- Hand knob that winds a lace to tighten a leg brace's cuff. Turned back a little, it releases the ratchet.
- Datum: the underside of the reel's 76 mm base, z outward on the dial's axis. The base's top is at 3.
- It turns on a 12 mm post that ends at z = 19.3, under a fixed cap 24 across.
- It drives a ring with four arms, between z = 8.7 and 17.2. The gap between neighbouring arms runs from 4 on one side of a radius to 6 on the other. The ring's hub ends at 14.7.
- Each arm carries a springy pawl, its flat outer face 17.2 from the axis. The teeth round them start at radius 21.3 and are 1.2 deep; their wall is 49 across and 17.5 high.
- A coloured ring, 48 across, is glued on the face.
- About 1 Nm by hand; weak or wet fingers.
- 150 a year.

One part has to grip, drive and release, so its underside carries dogs and cams. They point straight down and a simple two-part mould would free them, but 150 a year don't pay for one. I sinter it from PA12.

Outside it is a cone, 70 across at the skirt and 52 at the face. That is large enough for weak hands, but on a smooth cone wet fingers would slip: 30 from the axis, 1 Nm takes 33 N of friction, so at a coefficient of 0.3 thumb and fingers would each have to press with about 56 N, too much for a weak hand. So 18 rounded ribs run down the cone, 3 wide and up to 1.5 high, and thumb and fingers push sideways on them with about 17 N each. The ribs get lower toward the skirt and run out below the face; at 71.5 across they stay within the base. The skirt ends 0.5 above the base. The hub has a 12.5 bore and lies under the cap with 0.3 of play. A recess 1 deep seats the coloured ring.

Four dogs, between radii 9.4 and 12.4, stand in the gaps between the arms. At 1 Nm each pushes with about 23 N. They are narrower than the gaps by 17 degrees, and that free turn works the release: four cams between pawls and teeth swing round and press each pawl's tip in by about 2.5 mm, where 1.3 clears the teeth. The cams reach down to z = 9.2, nearly the pawls' whole height, so the pawls don't twist out of the way.

The part in build123d (millimetres):

```python
"""Dial knob. Clockwise it winds the lace in. Turned back, its cams first press the pawls out of the teeth, over the teeth's whole height."""

from itertools import pairwise
from math import acos, asin, atan2, cos, dist, sin, tau
from build123d import *

KNOB_D = 70
KNOB_FACE_D = 52
KNOB_H = 21
DIAL_RING_D = 48
DIAL_CAP_D = 24
REEL_FLOOR = 3
REEL_D = 49
RATCHET_Z = (8.8, 17.5)
RATCHET_R = (21.3, 22.5)
POST_D = 12
POST_TOP = 19.3
PAWL_X = 17.2
PAWL_ARM = (-12.5, -4, 6)
DOG_R = (9.4, 12.4)
KNOB_HUB_Z = 15
RELEASE, RELEASE_CAM = 17, (-5, 6)  # the knob's free turn draws each pawl 2.5 in, where 1.3 clears the teeth; a cam's ends, along its pawl
RIBS, RIB_W, RIB_ROUND = 18, 3, 1.4
RIB_AT, RIB_R, RIB_ARC = (18, 0, 4), (16, 17.75), 64  # a rib bends round this point, from its root in the wall to its top, and ends inside the face's rim
Z = Vector(0, 0, 1)


def belt(wheels, shift=0.0, closed=False):
    """Straights and arcs round wheels (x, y, r), moved to the right by shift. r > 0 turns left, r < 0 right, 0 is a corner or an end."""
    wheels = [*wheels, wheels[0]] if closed else wheels
    ways = [atan2(b[1] - a[1], b[0] - a[0]) - asin((b[2] - a[2]) / dist(a[:2], b[:2])) for a, b in pairwise(wheels)]
    rim = lambda w, way: (w[0] + (w[2] + shift) * sin(way), w[1] - (w[2] + shift) * cos(way))
    edges = []
    for k, (a, b) in enumerate(pairwise(wheels)):
        edges.append(Edge.make_line(rim(a, ways[k]), rim(b, ways[k])))
        if b[2] and (closed or k + 1 < len(ways)):
            turn = (ways[(k + 1) % len(ways)] - ways[k]) % tau - tau * (b[2] < 0)
            edges.append(Edge.make_three_point_arc(*(rim(b, ways[k] + turn * f) for f in (0, 0.5, 1))))
    return edges


def filled(edges):
    face = Face(Wire(edges))
    return face if face.normal_at().Z > 0 else -face


def round_wheels(wheels, shift=0.0):
    return filled(belt(wheels, shift, closed=True))


def corner_wheel(before, point, after):
    """The wheel that rounds the corner (x, y, radius)."""
    if len(point) < 3:
        return *point, 0
    a, b = ((Vector(*p[:2]) - Vector(*point[:2])).normalized() for p in (before, after))
    centre = Vector(*point[:2]) + (a + b).normalized() * point[2] / sin(acos(a.dot(b)) / 2)
    return centre.X, centre.Y, point[2] * (1 if b.cross(a).Z > 0 else -1)


def outline(points, shift=0.0):
    """A face through corners (x, y) or (x, y, radius), counter-clockwise."""
    return round_wheels([corner_wheel(points[k - 1], p, points[(k + 1) % len(points)]) for k, p in enumerate(points)], shift)


SPOOL_Z = (REEL_FLOOR + 0.3, RATCHET_Z[0] - 0.1)
PAWL_Z = (SPOOL_Z[1], RATCHET_Z[1] - 0.3)
KNOB_UNDER, KNOB_BORE = KNOB_H - 3, POST_D + 0.5
QUARTERS = [Rot(0, 0, 90 * k) for k in range(4)]


def dog_outline():
    """It bears on one of the pawl ring's arms, and meets the next after the knob's free turn."""
    front, back = PAWL_ARM[1] + 0.05, PAWL_ARM[2] - 0.05
    between = outline([(0, front), (20, front), (20, 20), (0, 20)]) & Rot(0, 0, -RELEASE) * outline([(0, -20), (20, -20), (20, back), (0, back)])
    return between & (Face(Wire.make_circle(DOG_R[1])) - Face(Wire.make_circle(DOG_R[0])))


def cam_outline():
    """It stands between a pawl and the teeth."""
    start, end = RELEASE_CAM
    return outline([(PAWL_X + 0.4, start), (REEL_D, start), (REEL_D, end), (PAWL_X + 0.4, end, 0.5)]) & Face(Wire.make_circle(RATCHET_R[0] - 0.5))


with BuildPart() as rib:  # for wet fingers; up to 1.5 high
    root, top = RIB_R
    section = outline([(root, -RIB_W / 2), (top, -RIB_W / 2, RIB_ROUND), (top, RIB_W / 2, RIB_ROUND), (root, RIB_W / 2)])
    revolve(Pos(*RIB_AT) * section, Axis(RIB_AT, (0, -1, 0)), revolution_arc=RIB_ARC)

skirt = REEL_FLOOR + 0.5
with BuildPart() as knob:
    revolve(Plane.XZ * outline([(KNOB_D / 2 - 2, skirt), (KNOB_D / 2, skirt), (KNOB_D / 2 - 2, 11, 20), (KNOB_FACE_D / 2, KNOB_H, 2),
                                (DIAL_RING_D / 2 + 0.2, KNOB_H), (DIAL_RING_D / 2 + 0.2, KNOB_H - 1),
                                (DIAL_CAP_D / 2 + 0.3, KNOB_H - 1), (DIAL_CAP_D / 2 + 0.3, POST_TOP - 0.3), (KNOB_BORE / 2, POST_TOP - 0.3),
                                (KNOB_BORE / 2, KNOB_HUB_Z), (DOG_R[1] + 0.4, KNOB_HUB_Z),
                                (DOG_R[1] + 0.4, KNOB_UNDER), (KNOB_FACE_D / 2 - 0.6, KNOB_UNDER), (KNOB_D / 2 - 4, 10.5)]), Axis.Z)
    for k in range(RIBS):
        add(Rot(0, 0, 360 / RIBS * (k + 0.5)) * rib.part)
    for turn in QUARTERS:
        extrude(turn * Pos(0, 0, KNOB_HUB_Z) * dog_outline(), amount=4.5, dir=-Z)
        extrude(turn * Pos(0, 0, KNOB_UNDER) * cam_outline(), amount=KNOB_UNDER - PAWL_Z[0] - 0.5, dir=-Z)

result = knob.part
```
